The nose leg of a small aeroplane slides and steers in a guide fixed to the pod's upper floor. Heights are from that floor's top face.

- Leg: 22 mm tube in two plain bushes, 25 mm outside and 15 long. Set them as far apart as the room allows; the pod's skin lies 135 mm down, and the leg, fully out, ends 48 mm up.
- The upper floor is 6 mm plywood. A lower floor, top face at -90, has a 32.2 mm hole.
- A steering collar, bore 32.15 mm, turns round the guide from +7.6 to +17.6. Its 6 mm cross pin, at +12.6, passes through the guide and leg and swings 30 degrees each way.
- The leg pushes pin and collar up with 780 N. A thrust bearing, AXK 3047 with its AS and LS washers, 30 mm bore and 6 mm high, lies on the collar under a 30 x 1.5 mm circlip.
- Spray and grit from below. 40 a year.

All the working faces are round and share one axis, so I turn the guide from 6061 bar and ream it through at 25 mm. Both bushes then line up. It runs from -126 to +46 mm, which puts the bush centres 157 mm apart. With nothing to wipe the leg, grit on it would be drawn into the lower bush. So a felt ring, 21 mm bore so that it presses on the leg, 32 outside and 5 thick, is bonded under the guide's lower end once that bush is in, and then oiled, so that it doesn't soak up the spray; that still leaves 4 mm to the skin.

The outside is 32 mm, for the lower floor and the collar. A 60 x 4 mm flange lies on the upper floor with four 4.5 mm holes; the 780 N pulls on four screws at 195 N each. Above +17.3 the neck drops to 29.96 mm for the bearing. That step is 0.3 mm below the collar's top, so the bearing rests on the collar and not on the guide.

The circlip's groove is 28.6 mm across. Its edge offers 62.5 mm², so 780 N bears at 12.5 MPa. The groove runs from +23.5 to +25.1 mm, which leaves the bearing its 6 mm under the circlip, and 0.1 mm more while the circlip goes in and the pin lies on the lower edge of its slots. A groove 0.25 mm lower would leave 5.75 mm, and the pin would meet that edge 0.15 mm before the circlip could go in.

Two slots, 24 mm wide and 7 high, let the pin swing its 30 degrees with 1.5 mm to spare at the sides, 0.9 above and 0.1 below.

The model, in CadQuery:

```python
"""Nose sleeve."""

import cadquery as cq

SERVO = (40.4, 20, 10, 26.7, 10.1, 54.5, 49.5, 10)
ARM_TOP = 7.6
FLOOR_Z = dict(shelf=581, deck=566, nose=476, payload=450, tank=448, tray=551)  # top faces
AXLE_FIT = 0.02
SLEEVE_D = 32
SLEEVE_BORE = 25
SLEEVE_Z = (440, 612)  # a felt ring, 5 thick, is bonded under the lower end
SLEEVE_FLANGE = (60, 4)
SLEEVE_BOLTS = 48
COLLAR_T = 10
SLEEVE_SLOT = (24, 7)
SLOT_W = 6.2
THRUST_BEARING, CIRCLIP = (30, 47, 3, 3), (28.6, 1.6, 1.5)  # AXK 3047 on an AS washer, and its LS washer; DIN 471 groove and ring
COLLAR_TOP = FLOOR_Z["deck"] + SERVO[2] + ARM_TOP
PIN_Z = COLLAR_TOP - COLLAR_T / 2

SLEEVE_ENDS = [z - FLOOR_Z["deck"] for z in SLEEVE_Z]  # about the flange's underside
SLEEVE_STEP, SLEEVE_SLOT_Z = COLLAR_TOP - 0.3 - FLOOR_Z["deck"], PIN_Z + (SLEEVE_SLOT[1] - SLOT_W) / 2 - FLOOR_Z["deck"]  # the loaded pin runs 0.9 under the slot's edge
CIRCLIP_Z = COLLAR_TOP + sum(THRUST_BEARING[2:])
GROOVE_TOP, NECK_R = CIRCLIP_Z + CIRCLIP[2] - FLOOR_Z["deck"], (THRUST_BEARING[0] - 2 * AXLE_FIT) / 2
SLEEVE_PROFILE = [(SLEEVE_BORE / 2, SLEEVE_ENDS[0]), (SLEEVE_D / 2 - 1, SLEEVE_ENDS[0]), (SLEEVE_D / 2, SLEEVE_ENDS[0] + 1), (SLEEVE_D / 2, 0), (SLEEVE_FLANGE[0] / 2, 0),
                  (SLEEVE_FLANGE[0] / 2, SLEEVE_FLANGE[1]), (SLEEVE_D / 2, SLEEVE_FLANGE[1]), (SLEEVE_D / 2, SLEEVE_STEP), (NECK_R, SLEEVE_STEP),
                  (NECK_R, SLEEVE_ENDS[1] - 1), (NECK_R - 1, SLEEVE_ENDS[1]), (SLEEVE_BORE / 2, SLEEVE_ENDS[1])]

slot = cq.Workplane("XZ").center(0, SLEEVE_SLOT_Z).slot2D(*SLEEVE_SLOT).extrude(SLEEVE_D, both=True)
groove = (
    cq.Workplane("XY")
    .workplane(offset=GROOVE_TOP - CIRCLIP[1])
    .circle(SLEEVE_D / 2)
    .circle(CIRCLIP[0] / 2)
    .extrude(CIRCLIP[1])
)
bolts = (
    cq.Workplane("XY")
    .polarArray(SLEEVE_BOLTS / 2, 45, 360, 4)
    .circle(4.5 / 2)
    .extrude(SLEEVE_FLANGE[1])
)

guide = (
    cq.Workplane("XZ")
    .polyline(SLEEVE_PROFILE)
    .close()
    .revolve(360, (0, 0, 0), (0, 1, 0))
    .cut(slot)
    .cut(groove)
    .cut(bolts)
)

result = guide
```
